- Holds the slide dock of a blower's battery pack beside a robot's blower frame.
- Datum: the lower of two M5 frame screws and the frame's flat rear face; x outward, y to the rear, z up.
- Frame screws: at z = 0 and z = 115, both at x = 0.
- Dock: stands on a face at x = 21, with M4 threads at y = 33 and 83, z = -11 and 45.
- Pack: 52 mm thick, 110 long and 128 high, centred at y = 48, z = 17. It slides off forward, outside the frame.
- Load: pack and dock weigh 1.4 kg and are shaken at 3 g in any direction.
- Rain and dust.
- 20 are needed a year.

The dock's face stands square to the frame's face, so one sheet with one fold joins them. I take 3 mm 5052-H32, which bends without cracking, and have it laser-cut, folded, tumbled and powder-coated.

The worst shake is sideways, as it bends the sheet across its thickness. It gives 1.4 x 9.81 x 3 = 41 N at 48 mm, or 2 N m at the fold. There the bracket is 173 mm high, so the stress is 2,000 / (173 x 3.04² / 6) = 7.5 MPa.

That height comes from the frame's screws, which are 115 mm apart. The dock needs less, so the arm behind the fold drops to 110 mm along a slope. The arm reaches 98 mm back, 15 mm past the last dock screws.

The fold's metal lies inboard of the dock's face. The dock therefore sits on a flat outer side, and its screws go in from the inside.

The model, in OpenSCAD:

```openscad
/*
Pack bracket.

The axes point as in the brief, but the brief's datum lies at x = 82, y = 57.04, z = 545 here.
*/

$fn = 96;
eps = 0.01;

T30 = 3.04;
CLEAR_4 = 4.5;  // clearance holes
CLEAR_5 = 5.5;
SIDES = [-1, 1];
HULL_BEND = 4;
UPRIGHT_X = 82;
UPRIGHT_Y = 44;
UPRIGHT = 20;
PLATE_Y = UPRIGHT_Y + UPRIGHT / 2;
PLATE_SCREW_ZS = [545, 660];
PACK_X = 103;
PACK_Y = 105;
PACK_Z = 562;
PACK_HOLES = [50, 56];

back = PLATE_Y + T30;
top = 680;
low = PACK_Z - 55;

function arc(centre, r, from, to, steps = $fn / 4) =
    [for (i = [0:steps])
        let (a = from + (to - from) * i / steps)
        centre + r * [cos(a), sin(a)]];

// The section of the bent sheet.
module folded() {
    left = UPRIGHT_X - 10;
    end = PACK_Y + 50;
    outer = HULL_BEND + T30;
    centre = [PACK_X - outer, back + outer];
    polygon(concat(
        [[left, back]],
        arc(centre, outer, -90, 0),
        [[PACK_X, end], [PACK_X - T30, end]],
        arc(centre, HULL_BEND, 0, -90),
        [[left, back + T30]]
    ));
}

module bore(d, depth) {
    translate([0, 0, -eps])
        cylinder(d = d, h = depth + 2 * eps);
}

difference() {
    translate([0, 0, low])
        linear_extrude(top - low)
            folded();

    // The upper rear corner of the pack's flange.
    translate([PACK_X - T30 - eps, 0, 0])
        rotate([90, 0, 90])
            linear_extrude(T30 + 2 * eps)
                polygon([
                    [back + 18, top],
                    [back + 45, PACK_Z + 55],
                    [PACK_Y + 50 + eps, PACK_Z + 55],
                    [PACK_Y + 50 + eps, top + eps],
                    [back + 18, top + eps]
                ]);

    for (z = PLATE_SCREW_ZS)
        translate([UPRIGHT_X, back, z])
            rotate([-90, 0, 0])
                bore(CLEAR_5, T30);

    for (s = SIDES, t = SIDES)
        translate([PACK_X, PACK_Y + 10 + s * PACK_HOLES[0] / 2, PACK_Z + t * PACK_HOLES[1] / 2])
            rotate([0, -90, 0])
                bore(CLEAR_4, T30);
}
```
